- The core of an armrest on a one-seat vehicle; a hollow plastic armrest slides over it and is bonded to it. On the left, a control console is bonded over its front 57 mm.
- It rests on an upright 20 mm wide and 60 long fore and aft, with two M8 threads on its top, 19 mm ahead of and behind the middle. Datum: the middle of that top.
- Nothing may stand proud of its upper face, or the armrest won't go on.
- Room inside armrest and console: a slot 20.3 mm wide at its narrowest, 20 high above the datum, from 33 behind to 97 ahead of it.
- A rider getting up presses on the armrest with 500 N, 150 mm ahead of the datum.
- Six a year, for left and right.

The armrest needs a straight core with flat flanks to bond to, so this is a 20 × 20 mm bar, sawn to 130 mm. It reaches from 33 mm behind the datum to 97 ahead, the whole room, for the longest bond.

Two M8 screws hold it. Their heads sink into counterbores 14 mm across and 8.5 deep, below the upper face.

Those counterbores make the weakest section. The load's moment peaks at the upright's front edge, 500 N × 120 mm = 60 N m. The section left at the front counterbore has about 470 mm³, so the stress is at most 128 MPa. C45 yields at about 340, a factor of 2.6 for somebody who drops onto the armrest; 6061 would leave 1.9. The steel is blackened. Being symmetrical, the same bar serves both sides.

The model, in FreeCAD:

```python
"""Armrest bar. y points forward and z up; the datum, the middle of the upright's top, lies at (0, 183, 0)."""

import FreeCAD as App
import Part
from FreeCAD import Vector

CLEAR = {3: 3.4, 4: 4.5, 5: 5.5, 6: 6.6, 8: 9, 10: 11, 12: 13.5}  # clearance holes, ISO 273
UPRIGHT_SCREWS_Y = (164, 202)
BAR = 20
BAR_Y = (150, 280)


def make_armrest_bar():
    bar = Part.makeBox(BAR, BAR_Y[1] - BAR_Y[0], BAR, Vector(-BAR / 2, BAR_Y[0], 0))
    for y in UPRIGHT_SCREWS_Y:
        top = Vector(0, y, BAR)
        down = Vector(0, 0, -1)
        bar = bar.cut(Part.makeCylinder(CLEAR[8] / 2, BAR + 1, top, down))
        bar = bar.cut(Part.makeCylinder(7, 8.5, top, down))
    return bar


result = make_armrest_bar()
Part.show(result)
```
